Inside a robot's hollow foot, two cable bundles must be held upright below the central pipe, and a small circuit board needs a place near the connectors. One part should do both.

Datum: the foot's vertical axis and underside, x forward. The part hangs from the inner face of the rear panel at x −168, by two M5 screws at y 26, z 55 and 69. The two cable clamps sit at x −28 and +28, z 140, on a face at y 8; each has two M5 screws 40 mm apart, side by side. The board is 50 × 40 mm, with M3 screws on 41 × 31 mm.

The part is screwed to the panel first and enters with it through a window from z 44 to 160. Allow 20 N in any direction at a clamp. We build 200 a year.

A single bent sheet reaches from the panel to both clamps: 3 mm DC01, laser cut, folded once and zinc plated.

The fold makes a flange 28 mm high with the two screw holes. The section through these holes is the weakest, with 17 mm of metal left. A sideways 20 N at the far clamp acts 195 mm away: 20 × 195 / (17 × 3.04² / 6) = 149 MPa, below the 200 MPa or so at which DC01 usually yields.

From the flange the sheet widens to about 100 mm. That gives room for the board at x −62, z 88, on four M3 threads cut in the sheet. Ahead of the board it narrows to a strip 26 mm high, enough for the clamps' 5.5 mm holes. The whole outline lies between z 48 and 152, so it passes the window while fixed to the panel. The clamp screws get nuts, since the sheet is thin for M5 threads under moving cables.

CAD program (build123d, mm):

```python
"""Clamp carrier, drawn lying flat: x runs rearward from the foot's axis, y is the height above its underside, and z = 0 is the clamps' face at the brief's y 8, with z along the brief's y."""

import math
from typing import NamedTuple
from build123d import *

FLAT = Plane.XY
CENTRE = (0, 0)
DRILL_POINT = math.tan(math.radians(20))  # height over radius of a 140 degree point
SHEET = 3.04
PITCH = {3: 0.5, 4: 0.7, 5: 0.8, 6: 1, 8: 1.25, 10: 1.5, 12: 1.75, 16: 2}
CLEARANCE = {3: 3.4, 4: 4.5, 5: 5.5, 6: 6.6, 8: 9, 10: 11, 12: 13.5, 16: 18}
COUNTERBORE = {3: 6.5, 4: 8, 5: 10, 6: 11, 8: 15, 10: 18, 12: 20, 16: 30}


class Holes(NamedTuple):
    """Like holes from start to end. kind: plain, clear (for a screw of size d), sunk, tapped or reamed; seat: the floor of a counterbore; wide: its diameter, if not the usual one."""

    plane: Plane
    spots: list
    start: float
    end: float
    d: float
    kind: str
    through: bool = True
    seat: float | None = None
    pitch: float | None = None
    wide: float | None = None


class Flap(NamedTuple):
    """A flange folded up by an angle, or down by a negative one, from the edge a to b of a blank; its corners and holes count along that edge and on from the bend."""

    a: tuple
    b: tuple
    high: float
    holes: list = []
    corner: float = 4
    angle: float = 90

    @property
    def corners(self):
        long = math.dist(self.a, self.b)
        return [(0, 0, 0), (long, 0, 0), (long, self.high, self.corner), (0, self.high, self.corner)]


class Blank(NamedTuple):
    """A laser-cut piece on z = 0, bent at a radius of one thickness; holes are (spots, diameter)."""

    thick: float
    corners: list
    holes: list = []
    windows: list = []
    flaps: list = []


def polar(radius, angle, centre=CENTRE):
    return centre[0] + radius * math.cos(math.radians(angle)), centre[1] + radius * math.sin(math.radians(angle))


def circle_of(d, count, first=0.0, centre=CENTRE):
    return [polar(d / 2, first + 360 * k / count, centre) for k in range(count)]


def grid(us, vs):
    return [(u, v) for u in us for v in vs]


def box(u0, u1, v0, v1, r=0.0):
    return [(u0, v0, r), (u1, v0, r), (u1, v1, r), (u0, v1, r)]


def tapped(plane, spots, start, end, d, through=False, **more):
    return Holes(plane, spots, start, end, d, "tapped", through, **more)


PANEL_AT = -168
CLAMP_PITCH = 40


def clamp_holes(spot, turn=0):
    return circle_of(CLAMP_PITCH, 2, turn, spot), CLEARANCE[5]


BEND = 2 * SHEET  # what a bend takes of the flat
TONGUE_LOW = 48
TONGUE_SCREWS = [(7, 12), (21, 12)]
FOOT_CLAMPS = [(-28, 140), (28, 140)]
BACKUP_AT = (62, 88)
BACKUP_BOARD_SPOTS = grid((-20.5, 20.5), (-15.5, 15.5))
TONGUE = Blank(SHEET, [(-56, 126, 5), (18, 126, 8), (32, TONGUE_LOW, 5), (-PANEL_AT - BEND, TONGUE_LOW, 0), (-PANEL_AT - BEND, TONGUE_LOW + 28, 0), (150, TONGUE_LOW + 28, 3), (100, 152, 5), (-56, 152, 5)],
               [clamp_holes(spot) for spot in FOOT_CLAMPS], flaps=[Flap((-PANEL_AT - BEND, TONGUE_LOW), (-PANEL_AT - BEND, TONGUE_LOW + 28), 20, [(TONGUE_SCREWS, CLEARANCE[5])])])
TONGUE_THREADS = tapped(FLAT, [(BACKUP_AT[0] + u, BACKUP_AT[1] + v) for u, v in BACKUP_BOARD_SPOTS], 0, SHEET, 3, True)


def outline(corners, inset=0.0):
    """A closed wire through corners (u, v, radius), drawn in by inset."""
    points = [Vector(c[0], c[1]) for c in corners]
    hand = math.copysign(1, sum(a.cross(b).Z for a, b in zip(points, points[1:] + points[:1])))
    turns = []
    for k, (p, c) in enumerate(zip(points, corners)):
        a, b = (p - points[k - 1]).normalized(), (points[(k + 1) % len(points)] - p).normalized()
        angle = math.atan2(a.cross(b).Z, a.dot(b))
        p = p + Vector(-a.Y - b.Y, a.X + b.X) * (hand * inset / (1 + a.dot(b)))
        if len(c) > 2 and c[2]:
            r = max(c[2] - inset * hand * math.copysign(1, angle), 1)
            reach = r * math.tan(abs(angle) / 2)
            turns.append((p - a * reach, p + (b - a).normalized() * (r / math.cos(angle / 2) - r), p + b * reach))
        else:
            turns.append((p,))
    edges = []
    for here, after in zip(turns, turns[1:] + turns[:1]):
        if len(here) == 3:
            edges.append(Edge.make_three_point_arc(*here))
        if (after[0] - here[-1]).length > 1e-6:
            edges.append(Edge.make_line(here[-1], after[0]))
    return Wire(edges)


def sketch(plane, corners, level, inset=0.0):
    return plane.offset(level) * Face(outline(corners, inset))


def pad(plane, corners, start, end, mode=Mode.ADD):
    """Extrudes an outline from one level to another."""
    return extrude(sketch(plane, corners, min(start, end)), abs(end - start), dir=plane.z_dir, mode=mode)


def drill_size(holes):
    if holes.kind == "tapped":
        return round(holes.d - (holes.pitch or PITCH[holes.d]) + 0.001, 1)
    if holes.kind == "reamed":
        return round(holes.d - (0.2 if holes.d < 13 else 0.5), 1)
    return CLEARANCE[holes.d] if holes.kind in ("clear", "sunk") else holes.d


def drill_depth(holes):
    """How deep the drill's full diameter goes: three pitches past a blind thread, 1 mm past a reamer."""
    past = 3 * (holes.pitch or PITCH[holes.d]) if holes.kind == "tapped" else holes.kind == "reamed"
    return abs(holes.end - holes.start) + past * (not holes.through)


def hole_line(holes):
    """One of the Holes as (radius, depth)."""
    r, deep, core = (holes.d if holes.kind in ("tapped", "reamed") else drill_size(holes)) / 2, abs(holes.end - holes.start), drill_size(holes) / 2
    line = [(r, 0)]
    if holes.seat is not None:
        wide, seat = (holes.wide or COUNTERBORE[holes.d]) / 2, abs(holes.seat - holes.start)
        line = [(wide, 0), (wide, seat), (r, seat)]
    if holes.kind == "sunk":  # ISO 10642
        line = [(1.12 * holes.d, 0), (r, 1.12 * holes.d - r)]
    line.append((r, deep))
    if drill_depth(holes) > deep:
        line += [(core, deep), (core, drill_depth(holes))]
    return [(0, 0), *line, (0, drill_depth(holes) + (0 if holes.through else core * DRILL_POINT))]


def drill(*patterns):
    for holes in patterns:
        way = math.copysign(1, holes.end - holes.start)
        cutter = Solid.revolve(Plane.XZ * Face(outline([(r, way * depth) for r, depth in hole_line(holes)])), 360, Axis.Z)
        add([holes.plane.location * Pos(u, v, holes.start) * cutter for u, v in holes.spots], mode=Mode.SUBTRACT)


def cut_and_fold(blank):
    t = blank.thick
    pad(FLAT, blank.corners, 0, t)
    for window in blank.windows:
        pad(FLAT, window, 0, t, Mode.SUBTRACT)
    drill(*(Holes(FLAT, spots, t, 0, d, "plain") for spots, d in blank.holes))
    for flap in blank.flaps:
        a, along = Vector(flap.a), (Vector(flap.b) - Vector(flap.a)).normalized()
        out, sense = along.cross(Vector(0, 0, 1)), math.copysign(1, flap.angle)
        bend = Axis(a + Vector(0, 0, t / 2 + sense * 1.5 * t), -along * sense)
        revolve(sketch(Plane(a, x_dir=along, z_dir=out), box(0, math.dist(flap.a, flap.b), 0, t), 0), bend, abs(flap.angle))
        normal = out * math.sin(math.radians(flap.angle)) - Vector(0, 0, math.cos(math.radians(flap.angle)))
        wall = Plane(bend.position + normal * (sense * 1.5 * t - t / 2), x_dir=along, z_dir=normal)
        pad(wall, flap.corners, 0, t)
        drill(*(Holes(wall, spots, t, 0, d, "plain") for spots, d in flap.holes))


with BuildPart() as part:
    cut_and_fold(TONGUE)
    drill(TONGUE_THREADS)

result = part.part
```
